A vertical ball screw lifts a carriage, and this part passes its force from nut to carriage. From the screw's axis, the carriage's back face lies 54 mm forward; the block runs in a channel 92 mm wide whose floor lies 49 mm behind. The nut has a 40 mm body and a flange below with six M6 holes on a 51 mm circle, at 0, 45, 135, 180, 225 and 315°. At each end of travel the block must strike two 20 mm buffers, 24 mm to either side and 37 mm behind the axis. The drive peaks at 4 kN. The shop builds 120 a year.

The force acts 54 mm from the carriage, so the joint there matters most: 4,000 x 54 = 216 N m. Four M8 threads in the front face, 48 mm apart across and 20 in height, share it. As the nut pushes up, the block tilts about its upper edge, and each lower screw pulls 216,000 x 30 / 2,000 = 3.2 kN, well within an M8. The block is 40 mm high to give them that spread.

I mill it from aluminium plate, since it travels with the load. The 40 mm bore is H7 and centres the nut, whose flange screws into six M6 threads 15 mm deep in the underside.

The block reaches 47 mm behind the axis. It then covers the full width of both buffers and still clears the channel's floor by 2 mm. At 76 mm wide it has 8 mm free on each side.

The part in FreeCAD (millimetres):

```python
"""Nut block. Its underside lies at z = 0, on the screw's axis."""

import FreeCAD as App
import Part
from FreeCAD import Vector

MAST_D = 85
GUIDE_HEIGHT = 30
SCREW_Y = 61
NUT_BLOCK_W = 76
NUT_BLOCK_H = 40
NUT_BLOCK_BACK = 47
NUT_BLOCK_PCD = 51
NUT_BLOCK_ANGLES = (0, 45, 135, 180, 225, 315)
PITCH = {3: 0.5, 4: 0.7, 5: 0.8, 6: 1, 8: 1.25, 10: 1.5, 12: 1.75}
UP = Vector(0, 0, 1)
FORWARD = Vector(0, 1, 0)


def corners(x, y, z):
    return [Vector(i * x, y, z + k) for i in (-1, 1) for k in (-10, 10)]


def block(x, y, z, r):
    """A box between limits, with its upright edges rounded."""
    box = Part.makeBox(x[1] - x[0], y[1] - y[0], z[1] - z[0], Vector(x[0], y[0], z[0]))
    upright = [e for e in box.Edges if e.BoundBox.ZLength > (z[1] - z[0]) / 2]
    return box.makeFillet(r, upright)


def holes(body, places, way, d, depth):
    return body.cut([Part.makeCylinder(d / 2, depth, p, way) for p in places])


def taps(body, places, way, m, depth):
    """Blind tapped holes, drilled two pitches deeper."""
    body = holes(body, places, way, m, depth)
    return holes(body, places, way, round(m - PITCH[m], 1), depth + 2 * PITCH[m])


CARRIAGE_Y = MAST_D + GUIDE_HEIGHT
NUT_SCREWS = [App.Rotation(UP, a).multVec(Vector(NUT_BLOCK_PCD / 2, 0, 0)) for a in NUT_BLOCK_ANGLES]

front = CARRIAGE_Y - SCREW_Y
NUT_BLOCK_SCREWS = corners(24, front, NUT_BLOCK_H / 2)

part = block((-NUT_BLOCK_W / 2, NUT_BLOCK_W / 2), (-NUT_BLOCK_BACK, front), (0, NUT_BLOCK_H), r=3)
part = part.cut(Part.makeCylinder(40 / 2, NUT_BLOCK_H))  # H7
part = taps(part, NUT_SCREWS, UP, 6, 15)
part = taps(part, NUT_BLOCK_SCREWS, -FORWARD, 8, 16)

result = part
Part.show(result)
```
